The lid of a copper kettle is lifted by a small round knob made as two cups; this is the lower one. Take the plane where the cups meet as datum.

The upper cup's rim is 18 mm across outside, with a 0.6 mm wall. A brass stem, 4 mm thick, runs down the axis through both cups and is sealed to them with soft tin solder at 230 to 250 °C, after the cups are joined. Below, the knob stands on a rosette whose flat top is 6 mm across. The rosette spreads to 22 mm, and fingertips in a cloth need to get between it and the knob.

The stem carries the riveting force. The knob itself lifts only the lid, about 1.2 N. Keep it light, since weight up here makes the lid topple sooner in a pour. It gets hot and steamy, and no water may collect inside. 2,000 a year.

Fingers need an edge to pull on, so the cup tapers: 18 mm across at the joint, narrowing over 9 mm of depth to a flat foot just under 6 mm across. The foot sits on the rosette's flat, and the slope above it leaves room for fingertips.

The load is tiny, so a hollow cup in 0.6 mm copper is ample and keeps weight off the top of the lid. It is spun, which suits an open round shape with a centre hole, and browned to match the kettle.

The wall runs straight for the last millimetre before the joint, so the two rims meet squarely. The rim is ground flat and silver-soldered, because that joint must survive the later tin soldering. The hole is 4.1 mm for the 4 mm stem: a gap of 0.05 mm each side, which tin fills, closing the hollow to water.

CAD program (CadQuery, mm):

```python
"""Knob bottom."""

import math

import cadquery as cq

SHANK_HOLE = 4.1
KNOB_T = 0.6
KNOB_R = 9
KNOB_LOWER = 9

t = KNOB_T
hole = SHANK_HOLE
r1, r2 = 3, 8  # outer radii of the lower and upper bends

# Slope of the conical wall and the centres of the two bends
slope = math.atan2(KNOB_LOWER / 2, KNOB_R - 4)
c1 = (4 - r1 * math.tan(slope / 2), -KNOB_LOWER + r1)
c2 = (KNOB_R - r2, -KNOB_LOWER / 2 + r2 * math.tan((math.pi / 2 - slope) / 2))


def on_bend(centre, radius, angle):
    """The point of a bend where the wall rises at the given angle."""
    return (centre[0] + radius * math.sin(angle), centre[1] - radius * math.cos(angle))


mid1 = slope / 2
mid2 = (slope + math.pi / 2) / 2

result = (
    cq.Workplane("YZ")
    # outside, from the shank hole up to the rim
    .moveTo(hole / 2, -KNOB_LOWER)
    .lineTo(*on_bend(c1, r1, 0))
    .threePointArc(on_bend(c1, r1, mid1), on_bend(c1, r1, slope))
    .lineTo(*on_bend(c2, r2, slope))
    .threePointArc(on_bend(c2, r2, mid2), on_bend(c2, r2, math.pi / 2))
    .lineTo(KNOB_R, 0)
    # inside, back down to the shank hole
    .lineTo(KNOB_R - t, 0)
    .lineTo(*on_bend(c2, r2 - t, math.pi / 2))
    .threePointArc(on_bend(c2, r2 - t, mid2), on_bend(c2, r2 - t, slope))
    .lineTo(*on_bend(c1, r1 - t, slope))
    .threePointArc(on_bend(c1, r1 - t, mid1), on_bend(c1, r1 - t, 0))
    .lineTo(hole / 2, -KNOB_LOWER + t)
    .close()
    .revolve(360, (0, 0), (0, 1))
)
```
